A vacuum chamber's upright aluminium rear plate has to shed 130 W to room air, and this part does it. It mounts on the plate's flat outer face, which has M4 threads 63 mm to either side of the chamber's centre line, at 37, 83 and 129 mm above the chamber's axis. A fan sends about 50 m³/h straight at the plate through a hood 117 mm wide inside, which ends 54 mm short of the plate, so that the air can escape sideways. The part must stay within 74 mm of the centre line and between 24 and 140 mm above the axis. Its mounting face may run 20 K above the incoming air. We build 200 a year.

130 W at 20 K means 6.5 W/K. Air that arrives head-on and leaves sideways suits level fins, open at their tips and ends.

I use 38 fins, each 114 mm long, 60 high and 0.8 thick, at 3 mm pitch. Their faces add up to 38 × 2 × 114 × 60 mm² = 0.52 m². The 130 W warm 50 m³/h of air by about 8 K on its way through, which leaves a mean difference of about 16 K, and fins so thin and high cool toward their tips and work at about 78%. So an average of 130 / (0.52 × 16 × 0.78) = 20 W/m²K is enough; this is still to be tested. The gaps are 2.2 mm wide and 60 deep, too narrow for an ordinary extrusion, so the fins are skived from a bar of 6063-T6.

The fins reach 69 mm from the plate and so stand 15 mm inside the hood, which keeps air from slipping past their tips. The base is 138 x 112 mm and 9 thick. Beyond the fins it leaves a 12 mm ear on each side, where six 4.5 mm holes take the screws clear of the fins.

The part in FreeCAD (millimetres):

```python
"""Heat sink. Its base, z = 0, lies on the rear plate with thermal paste; y is the height from the chamber's axis."""

import FreeCAD as App
import Part
from FreeCAD import Vector


def either_side(half, at=(0, 0)):
    return [(at[0] - half, at[1]), (at[0] + half, at[1])]


CLEAR = {3: 3.4, 4: 4.5, 5: 5.5, 6: 6.6, 8: 8.5}  # clearance holes
END_TOP = 139
HEAT_SINK_W = 138
HEAT_SINK_T = 9
HEAT_SINK_LOW = 27
HEAT_SINK_H, HEAT_SINK_MID = END_TOP - HEAT_SINK_LOW, (END_TOP + HEAT_SINK_LOW) / 2
HEAT_SINK_SCREWS = [p for up in (-46, 0, 46) for p in either_side(63, (0, HEAT_SINK_MID + up))]
FIN_L, FIN_H, FIN_T, FIN_PITCH, FIN_COUNT = 114, 60, 0.8, 3, 38


def round_bar(d, z0, z1, at=(0, 0)):
    return Part.makeCylinder(d / 2, z1 - z0, Vector(at[0], at[1], z0))


def block(w, h, z0, z1, at=(0, 0)):
    return Part.makeBox(w, h, z1 - z0, Vector(at[0] - w / 2, at[1] - h / 2, z0))


fins = [(0, HEAT_SINK_LOW + FIN_T / 2 + k * FIN_PITCH) for k in range(FIN_COUNT)]
sink = block(HEAT_SINK_W, HEAT_SINK_H, 0, HEAT_SINK_T, (0, HEAT_SINK_MID))
sink = sink.fuse([block(FIN_L, FIN_T, HEAT_SINK_T, HEAT_SINK_T + FIN_H, p) for p in fins]).removeSplitter()
sink = sink.cut([round_bar(CLEAR[4], 0, HEAT_SINK_T, p) for p in HEAT_SINK_SCREWS])

result = sink
Part.show(result)
```
